In the arm of a pallet fork, two idler gears turn independently, side by side, on one fixed pin. Something must keep them apart.

- Pin: 25 mm in diameter, hardened, stationary.
- Gear hubs: 39.85 mm outside, 31.97 mm bore; their facing ends are 20 mm apart when both gears stand in their right places.
- Each bore holds a needle bearing that begins 3 mm inside the hub's end.
- Each gear needs 0.2 mm of end play.
- The gears are spur gears, so side forces are small, but the hubs are case-hardened and rub in dusty air with only occasional grease.
- During assembly the gears and this part are stacked and lowered into place before the pin is pushed through. The stack must stay in line by itself.
- Quantity: 1,200 a year.

Two gears rub against this ring, so it needs hard faces. It is turned from free-cutting steel, case-hardened and blackened.

The thrust faces are 40 mm across, matching the hubs, and 19.6 mm apart, which leaves 0.2 mm at each gear. Beyond each face a spigot of 31.5 mm reaches 2.5 mm into the gear's bore. It keeps the stack in line until the pin arrives and stops 0.5 mm short of the needle bearing when the faces touch.

Once the pin is in, the spigots must not rub. The ring's 25.2 mm bore lets it shift 0.1 mm off centre, while a spigot has about 0.23 mm all round, so it stays clear. Small 0.3 mm chamfers on the spigots and the bore help both the gears and the pin to find their way. The part is the same from either end, so it can't be fitted the wrong way round.

The part in build123d (millimetres):

```python
"""Centre spacer."""

from build123d import *

LEAD_IN = 0.5
GEAR_X = 14
GEAR_HUB_L = 4
SPACER_BORE = 25.2
END_PLAY = 0.2
THRUST_D = 40
SPIGOT_D, SPIGOT_L, SPIGOT_EDGE = 31.5, 2.5, 0.3  # in the gears' bores: they keep a station in line until its pin is in
CENTRE_SPACER_L = 2 * (GEAR_X - GEAR_HUB_L - END_PLAY)


def outline(points, plane=Plane.XY, corner=0):
    with BuildSketch(plane, mode=Mode.PRIVATE) as sketch:
        Polygon(*points, align=None)
        if corner:
            fillet(sketch.vertices(), corner)
    return sketch.sketch


def turned(outside, inside=None):
    """Revolves an outer and an inner profile (radius, z), both rising, about z."""
    inside = inside or [(0, outside[0][1]), (0, outside[-1][1])]
    revolve(outline(outside + inside[::-1], Plane.XZ), axis=Axis.Z)


def barrel(d, start, end, edge=LEAD_IN):
    return [(d / 2 - edge, start), (d / 2, start + edge), (d / 2, end - edge), (d / 2 - edge, end)]


def bore(d, start, end, edge=LEAD_IN):
    return [(d / 2 + edge, start), (d / 2, start + edge), (d / 2, end - edge), (d / 2 + edge, end)]


def spigot(z, way):
    """From a thrust face at z outward."""
    return [(SPIGOT_D / 2, z), (SPIGOT_D / 2, z + way * (SPIGOT_L - SPIGOT_EDGE)), (SPIGOT_D / 2 - SPIGOT_EDGE, z + way * SPIGOT_L)]


def between_gears(length):
    return spigot(0, -1)[::-1] + barrel(THRUST_D, 0, length, SPIGOT_EDGE) + spigot(length, 1)


def spacer_bore(outside):
    return bore(SPACER_BORE, outside[0][1], outside[-1][1], SPIGOT_EDGE)


CENTRE_SPACER = between_gears(CENTRE_SPACER_L)
outside = CENTRE_SPACER

with BuildPart() as part:
    turned(outside, spacer_bore(outside))

result = part.part
```
